This shaft is the right-hand pivot of a radio tuner's rocker and carries the slipping clutch that drives it. Datum: the inner face of the rocker's arm, measuring outward.

- Arm: 1.2 mm thick, hexagon hole 3.6 across flats; a permanent joint without play.
- Frame wall: 2.8 to 4.0, with a reamed 5.00 mm hole in which the shaft rocks 45°.
- Clutch spring: 7 mm inside diameter, seated at 5.5, pressing outward with 7.4 N.
- Pressure plate: 4.7 mm square bore, 5 long, outer face at 18.0; slides about 1 mm inward and turns with the shaft.
- Worm wheel: 4.1 mm bore, 18.0 to 32.0, runs free.
- Clutch flange: 3.34 mm bore, 33.0 to 36.5, pressed on; takes 36 N mm without play.
- Case wall at 38.5.
- Radial load in the frame: 90 N.
- Quantity: 50,000 a year.

Six different sections on one axis would waste bar and time on a lathe. At this quantity I cold-head the shaft from soft C10C wire: the die forms the square, the hexagon is trimmed, the end knurled, and the whole zinc-plated. The soft steel also lets the spigot be staked over the arm.

The journal is 4.93 mm, which leaves 0.07 mm in its hole. A 9 mm collar stands 0.1 mm off the frame and seats the spring. The 4.6 mm square stops at 17.7, so it never touches the wheel, which turns on a plain 4.0 mm length.

The 3.4 mm knurl is 0.06 mm larger than the flange's bore. With the hexagon staked at the other end, tuning torque passes no loose joint. The weakest section is the hexagon at the arm: 90 N × 2.2 mm gives about 41 MPa.

The model, in FreeCAD:

```python
"""Clutch shaft. Along z from the inner face of the rocker's arm, in which its hexagon spigot is staked."""

import math

import FreeCAD as App
import Part
from FreeCAD import Vector

T, PLAY = 1.2, 0.3  # thickness of the arm, and the gap between the square and the worm wheel
STAKE_H = 0.5
ARM_X = 39.5
FRAME_X = 43.5
WHEEL_X = 57.5
WHEEL_L = 14
DISC_D = 19
DISC_T = 1
SQUARE = 4.6
FLANGE = (DISC_D, 1.5, 8, 3.5)
COLLAR_X, SQUARE_END, FLANGE_X = FRAME_X + 1.5, WHEEL_X - PLAY, WHEEL_X + WHEEL_L + DISC_T
JOURNAL_BORE, JOURNAL_PLAY = 5, 0.07  # a headed and plated journal in a reamed hole
JOURNAL_D, JOURNAL_END, COLLAR_D, AXLE_D, KNURL_D, SPIGOT = JOURNAL_BORE - JOURNAL_PLAY, FRAME_X + 0.1, 9, 4, 3.4, 3.6


def cylinder(d, start, end):
    return Part.makeCylinder(d / 2, end - start, Vector(0, 0, start - ARM_X))


r = SPIGOT / math.cos(math.pi / 6) / 2
corners = [Vector(r * math.cos(i * math.pi / 3), r * math.sin(i * math.pi / 3), 0) for i in range(6)]
spigot = Part.Face(Part.makePolygon(corners + corners[:1])).extrude(Vector(0, 0, T))
square = Part.makeBox(SQUARE, SQUARE, SQUARE_END - COLLAR_X, Vector(-SQUARE / 2, -SQUARE / 2, COLLAR_X - ARM_X))

shaft = spigot.multiFuse([
    cylinder(JOURNAL_D, ARM_X + T, JOURNAL_END),
    cylinder(COLLAR_D, JOURNAL_END, COLLAR_X),
    square,
    cylinder(AXLE_D, SQUARE_END, FLANGE_X),
    cylinder(KNURL_D, FLANGE_X, FLANGE_X + FLANGE[3]),
    cylinder(JOURNAL_D, ARM_X - STAKE_H, ARM_X),
]).removeSplitter()

result = shaft
Part.show(result)
```
